- Joins a pipette's handle to the neck of its twelve-channel head: fixed in the handle, while the neck turns in it without end play.
- Heights from the lower face. Handle mouth at 1.2 mm, 21 mm across to a ledge at 5.2 mm. Then M20 × 1 to 13.2 mm, and an 18.7 mm bore above.
- Neck: 14 mm across at 0, coned to 12.8 mm at 1 mm, then tapering slightly up to a height of 10.7 mm, and 10 mm across from 12.7 mm upwards.
- The neck's driving dog is 3 mm wide and reaches 6.2 mm radius, up to 18.7 mm. It needs 300° of swing, then must turn this part in its thread.
- A rubber ring presses on the top face, at 21.5 mm, with about 60 N. The skirt of the handle's counter, 16.6 to 18.5 mm across, stands on the rim of the same face.
- Two latch tongues stand 8.7 mm from the axis, up to 0.9 mm; they mustn't bend inwards.
- Tilting moment 3 N m. Steam. 20,000 yearly.

End play is removed by a conical seat at the bottom, 14 to 13 mm across, into which the rubber ring draws the neck. The tilt goes to a second bearing as far up as the part allows: a bore 10.14 mm across from 19 to 21.5 mm. With about 20 mm between them, 3 N m becomes 150 N, or 6 MPa on that bore.

Between the bearings the bore is relieved. An inner dog hangs from its ceiling, 6 mm high and shaped by the neck's dog at both ends of its swing, so the two meet flat.

Outside, a shoulder stops on the handle's ledge and 7 mm of M20 × 1 holds the part. A groove below the thread takes an 18.5 × 1.5 O-ring, which brakes it. A lip 17.1 mm across backs the latch tongues. PPSU is tough, slides well enough for a slow swivel and bears repeated steam. The core forms cone, bore and dog; jaws form the thread.

The part in OpenSCAD (millimetres):

```openscad
// Neck adapter. Heights are the whole pipette's: the lower face lies at ADAPTER_Z, not at 0.

$fn = 96;

eps = 0.01;
DRAFT = 0.6;
SQUEEZE = 0.2;
NECK_R = 7;
JOURNAL_R = 6.4;
PIVOT_R = 5;
SWIVEL_PLAY = 0.07;
ADAPTER_Z = 94.3;
NECK_CONE_H = 1;
ADAPTER_TOP = 115.8;
// the neck's dog: past its swing to either side, it screws this part in or out
DOG_Z = 107;
DOG_H = 6;
DOG_W = 3;
SWING = 150;
BODY_Z = 95.5;
ADAPTER_D = 20;
ADAPTER_SEAT = 99.5;
ADAPTER_THREAD_TOP = 106.5;
BRAKE_CORD = 1.5;  // below the thread a dry O-ring locks it, in the handle's smooth mouth
ADAPTER_BRAKE_R = 10.5;
ADAPTER_BRAKE_Z = 97.5;

ceiling = DOG_Z + DOG_H + 0.3;
bore = JOURNAL_R + 0.1;

module body() {
    brake_r = ADAPTER_BRAKE_R - 0.1;
    root = ADAPTER_BRAKE_R - BRAKE_CORD * (1 - SQUEEZE);
    rotate_extrude()
        polygon([
            [0, ADAPTER_Z],
            [8.1, ADAPTER_Z],  // lip that backs the latch tongues
            [8.55, ADAPTER_Z + 0.6],
            [8.55, BODY_Z],
            [brake_r, BODY_Z],
            [brake_r, ADAPTER_BRAKE_Z - 1],  // brake groove
            [root, ADAPTER_BRAKE_Z - 1],
            [root, ADAPTER_BRAKE_Z + 1],
            [brake_r, ADAPTER_BRAKE_Z + 1],
            [brake_r, ADAPTER_SEAT],
            [ADAPTER_D / 2, ADAPTER_SEAT],
            [ADAPTER_D / 2, ADAPTER_THREAD_TOP],
            [9.2, ADAPTER_THREAD_TOP],
            [9.2, ADAPTER_TOP],
            [0, ADAPTER_TOP]
        ]);
}

// what the neck's dog leaves standing at both ends of its swing,
// its walls widening towards the ceiling by the draft
module dog() {
    lean = DOG_H * tan(DRAFT);
    difference() {
        intersection() {
            translate([-DOG_W, -JOURNAL_R - 2, 0])
                cube([2 * DOG_W, 4, DOG_H + eps]);
            cylinder(h = DOG_H + eps, r1 = NECK_R, r2 = NECK_R + lean);
        }
        translate([0, 0, -eps])
            cylinder(h = DOG_H + 3 * eps, r1 = PIVOT_R + 0.2, r2 = PIVOT_R + 0.2 - lean);
        for (side = [-1, 1])
            rotate([0, 0, side * SWING])
                rotate([90, 0, 0])
                    linear_extrude(height = 20, center = true)
                        polygon([
                            [-DOG_W / 2, -eps],
                            [DOG_W / 2, -eps],
                            [DOG_W / 2 - lean, DOG_H + 2 * eps],
                            [-DOG_W / 2 + lean, DOG_H + 2 * eps]
                        ]);
    }
}

union() {
    difference() {
        body();
        translate([0, 0, ADAPTER_Z - eps])
            cylinder(h = NECK_CONE_H + eps, r1 = NECK_R, r2 = JOURNAL_R);
        translate([0, 0, ADAPTER_Z - eps])
            cylinder(h = ceiling - ADAPTER_Z + eps, r1 = bore, r2 = bore - 0.18);
        translate([0, 0, ceiling - eps])
            cylinder(h = ADAPTER_TOP - ceiling + 2 * eps, r = PIVOT_R + SWIVEL_PLAY);
    }
    translate([0, 0, ceiling - DOG_H])
        dog();
}
```
